Needed 100,000 times a year, this is the left half of the last hard segment in a toy dinosaur's swinging tail; a right half is bonded to it, with a 2.0 mm dowel hole 17 mm behind the front pivot and 11.2 mm above the underside of the front lower bearing. From that same underside, the segment ahead has 4.0 mm pegs at 0 to 2.8 and 15.2 to 17.5 mm, and a tongue that reaches 10.5 mm behind the pivot and must stop the swing at 27.5 degrees each way. A soft tip follows on a pivot 34 mm behind the first: its fork is open from 9.8 to 14.6 mm and 3.6 mm deep behind that pivot, with a bottom that falls back by 2 degrees from the middle to each side, its swing must stop at 30.5 degrees each way, and a shoulder screw with a 2 x 7 mm thread enters from above; a child may lift the 408 g toy by that tip.

The rear screw decides this half. Its thread would wedge two bonded halves apart if it ran in their seam, so the whole 4.2 mm boss belongs to this half and stands across the parting. The right half only has a notch for it.

- **Boss:** it is 4.6 mm high in the fork's 4.8 mm opening, which leaves 0.1 mm above and below. The pilot is 1.6 mm for the 2 mm thread, with 1.3 mm of wall round it. The eye's corner beside it, 2.2 mm behind the pivot and 3.5 mm out, meets the bottom of the fork as the tip's stop.
- **Front bearings:** two half bores of 4.3 mm close round the 4.0 mm pegs when the halves meet.
- **Shell:** ABS with 1.7 mm walls, closed at the rear. The tongue ahead meets its inside as the stop, and straps carry the bearings into the wall.
- **Dowel:** 1.9 mm across and 2.5 mm long, it places the halves for bonding, but does not keep them from turning about it. The boss has 0.1 mm of play in its 4.3 mm notch, which over its height of 4.6 mm allows 1.2 degrees, or 0.37 mm up or down at the rear pivot, where the fork leaves 0.1 mm. So the halves must be bonded with a 4.7 mm gauge slot over both sides of the eye, which keeps it within the fork's 4.8 mm.

CAD program (CadQuery, mm):

```python
"""Tail end left.

It lies on its side: X runs to the rear, Y up, and Z out of the toy's left side from the parting at Z = 0.
The front pivot is at X = 107, and the underside of its lower bearing at Y = 89.3.
"""

import math
import cadquery as cq

DRAFT = 1.0
SLIGHT = 0.6  # the draft of long bosses, ribs and open edges
SMALL = dict(pilot=1.6, boss=4.2)
TAIL_PIVOTS = (107, 141)
FIN_HALF = 1.9
TAIL_WALL = 1.7
TAIL_SKIRT = [(112, 107.4, 114, 92, 8.8, 2.3, 2.1), (120, 107.3, 121, 93.6, 7.9, 2.3, 2.1), (128, 106.6, 128.5, 95.2, 6.6, 2.3, 2.1), (136, 105.2, 136, 97, 5, 2.3, 2.1)]
TAIL_FIN = [(118, 106.7), (125.5, 110), (126.8, 109.8), (128.8, 105.8)]
TAIL_EARS = (89.3, 92, 104.7, 108.4)
TAIL_STRAPS = [[(107.5, 89.5), (111.8, 89.8), (114.6, 92.6), (119, 94.6), (113.2, 94.3), (110.6, 91.9), (107.5, 91.9)],
               [(107.5, 104.8), (111, 104.8), (112, 104.4), (113.5, 104.4), (118.5, 106.2), (112.5, 106.7), (107.5, 106.6)]]
EAR_D, EAR_PLATE_D, EAR_PLATE, PEG_HOLE = 7.6, 9.5, 2, 4.3
PIVOT_BOSS = (99.2, 103.8)  # bottom and top
TAIL_DOWEL = (124, 100.5)
TAIL_EYE = [(-6.5, 2.2), (-1, 3.3), (2.2, 3.5), (3.1, 0), (2.2, -3.5), (-1, -3.3), (-6.5, -2.2)]


def lean(depth, draft=DRAFT):
    return abs(depth) * math.tan(math.radians(draft))


def shrunk(points, by):
    """A closed outline with every side moved inward."""
    turn = math.copysign(1, sum(a[0] * b[1] - b[0] * a[1] for a, b in zip(points, points[1:] + points[:1])))
    moved = []
    for before, here, after in zip(points[-1:] + points, points, points[1:] + points[:1]):
        a, b = (cq.Vector(q[0] - p[0], q[1] - p[1]).normalized() for p, q in ((before, here), (here, after)))
        shift = cq.Vector(-a.y - b.y, a.x + b.x) * (turn * by / (1 + a.dot(b)))
        moved.append((here[0] + shift.x, here[1] + shift.y))
    return moved


def prism(points, z0, z1, draft=DRAFT):
    """The outline at z0, carried to z1 and narrowing by the draft."""
    return (
        cq.Workplane("XY", origin=(0, 0, z0))
        .polyline(points).close()
        .workplane(offset=z1 - z0)
        .polyline(shrunk(points, lean(z1 - z0, draft))).close()
        .loft(ruled=True)
    )


def upright_post(x, d, y0, y1):
    """A round boss or core pin that runs up the toy, along the piece's Y."""
    return cq.Workplane("ZX", origin=(x, y0, 0)).circle(d / 2).extrude(y1 - y0)


def running(steps):
    """The distance covered before each step, and after the last."""
    run = [0]
    for step in steps:
        run.append(run[-1] + step)
    return run


def step_at(run, s):
    """The index of the step that holds the distance s."""
    return sum(r <= s for r in run) - 1


def eased(rows, count):
    """Rows at even steps, on curves that pass through the given ones and never overshoot them."""
    steps = [max(abs(v - u) for u, v in zip(a, b)) for a, b in zip(rows, rows[1:])]
    rates = [[(v - u) / h for u, v in zip(a, b)] for a, b, h in zip(rows, rows[1:], steps)]
    slopes = [rates[0], *([2 * p * q / (p + q) if p * q > 0 else 0 for p, q in zip(a, b)] for a, b in zip(rates, rates[1:])), rates[-1]]
    run, out = running(steps), []
    for i in range(count):
        s = run[-1] * i / (count - 1)
        k = min(step_at(run, s), len(steps) - 1)
        t, h = (s - run[k]) / steps[k], steps[k]
        out.append([(1 + 2 * t) * (1 - t) ** 2 * a + t * (1 - t) ** 2 * h * p + t * t * (3 - 2 * t) * b + t * t * (t - 1) * h * q
                    for a, b, p, q in zip(rows[k], rows[k + 1], slopes[k], slopes[k + 1])])
    return out


def arch(back, belly, width, fullness, foot, rake):
    """Half a body section: a superellipse from the back over the flank to the belly, closed at Z = foot."""
    up, half, fine = cq.Vector(0, 0, 1) + rake, (back - belly) * 0.5, []
    for k in range(201):
        c, s = math.cos(k * math.pi / 200), math.sin(k * math.pi / 200) * (0 < k < 200)
        power = 2 / fullness[c < 0]
        rise = s ** power * (width - foot)
        across = math.copysign(abs(c) ** power, c) * (1 - lean(rise, 1.5) / half.Length)
        fine.append((back + belly) * 0.5 + half * across + up * (foot + rise))
    run = running((b - a).Length for a, b in zip(fine, fine[1:]))
    points = [fine[0]]
    for k in range(1, 12):
        s = run[-1] * k / 12
        i = step_at(run, s)
        points.append(fine[i] + (fine[i + 1] - fine[i]) * ((s - run[i]) / (run[i + 1] - run[i])))
    points.append(fine[-1])
    ways = [(up * way - half.normalized() * lean(1, 1.5)) * (run[-1] / 12) for way in (1, -1)]
    return cq.Wire.assembleEdges([
        cq.Edge.makeSpline(points, tangents=ways, parameters=[float(i) for i in range(13)], scale=False),
        cq.Edge.makeLine(points[-1], points[0]),
    ])


def hull(rows, wall=0.0, foot=-1.0, shut=(0, 0)):
    """A smooth half body through rows, with drafted ends, which runs on past the parting to Z = foot.
    With a wall it is the room inside, and shut says which of its ends have a wall too."""
    rows, wires = eased(rows, max(2 * len(rows) - 2, 7)), []
    for k, row in enumerate(rows):
        a, b = rows[max(k - 1, 0)], rows[min(k + 1, len(rows) - 1)]
        share = k / (len(rows) - 1)
        runs = [cq.Vector(b[i] - a[i], b[i + 1] - a[i + 1]) for i in (0, 2)]
        step = (runs[0] + runs[1]).Length / 2
        inward = wall * (shut[0] * (1 - share) ** 2 - shut[1] * share ** 2) / step
        back, belly = cq.Vector(*row[:2]) + runs[0] * inward, cq.Vector(*row[2:4]) + runs[1] * inward
        down = (belly - back).normalized()
        ends = [point + down * (way * wall / abs(down.cross(run.normalized()).z)) for point, run, way in zip((back, belly), runs, (1, -1))]
        width = row[4] + (b[4] - a[4]) * inward - wall * math.hypot(1, (b[4] - a[4]) / step)
        wires.append(arch(*ends, width, row[5:], foot, (runs[0] + runs[1]).normalized() * (lean(1, 2) * (1 - 2 * share))))
    return cq.Workplane(obj=cq.Solid.makeLoft(wires))


def pivot_ear(y0, y1, d=EAR_D):
    """The round boss of a tail pivot; its ends fall away a little, for draft."""
    x = TAIL_PIVOTS[0]
    return (
        cq.Workplane("XY")
        .polyline([(x, y0 - 0.04), (x + d / 2, y0 + 0.06), (x + d / 2, y1 - 0.06), (x, y1 + 0.04)]).close()
        .revolve(360, (x, 0), (x, 1))
        .edges("%CIRCLE").edges("<Y").fillet(0.4)
        .edges("%CIRCLE").edges(">Y").fillet(0.6)
        .rotate((x, 0, 0), (x, 1, 0), 53)
    )


PAST_PARTING = cq.Workplane("XY", origin=(0, 0, -20)).box(500, 500, 20, centered=(True, True, False))

low, floor, roof, top = TAIL_EARS
bottom, crown = PIVOT_BOSS

# the room inside, less the straps and the dowel's boss
room = hull(TAIL_SKIRT, TAIL_WALL, -2, (-0.5, 1))
for strap in TAIL_STRAPS:
    room = room.cut(prism(strap, -3, 20, -SLIGHT))
dowel_boss = cq.Solid.makeCone(1.5, 1.5 + lean(23, SLIGHT), 23, cq.Vector(*TAIL_DOWEL, -3), cq.Vector(0, 0, 1))
room = room.cut(cq.Workplane(obj=dowel_boss))

# the shell, with its fin and the eye at the rear pivot
eye = cq.Workplane("XZ", origin=(TAIL_PIVOTS[1], crown, 0)).polyline(TAIL_EYE).close().extrude(crown - bottom)
half = hull(TAIL_SKIRT).union(prism(TAIL_FIN, -0.4, FIN_HALF, 3)).union(eye).cut(room)

# the ears of the front pivot, on their straps
for strap, d in zip(TAIL_STRAPS, (EAR_D, EAR_PLATE_D)):
    half = half.union(prism(strap, -0.6, d / 2 - 0.1))
half = (
    half
    .union(pivot_ear(low, floor))
    .union(pivot_ear(roof, roof + EAR_PLATE, EAR_PLATE_D))
    .union(pivot_ear(roof + 0.5, top))
    .cut(upright_post(TAIL_PIVOTS[0], PEG_HOLE, low - 1, top + 1))
    .cut(PAST_PARTING)
)

# the screw boss and the dowel stand past the parting
dowel = cq.Workplane("XY", origin=(*TAIL_DOWEL, -2.5)).circle(1.9 / 2).extrude(3)
result = (
    half
    .union(upright_post(TAIL_PIVOTS[1], SMALL["boss"], bottom, crown))
    .union(dowel)
    .cut(upright_post(TAIL_PIVOTS[1], SMALL["pilot"], bottom - 1, crown + 1))
)
```
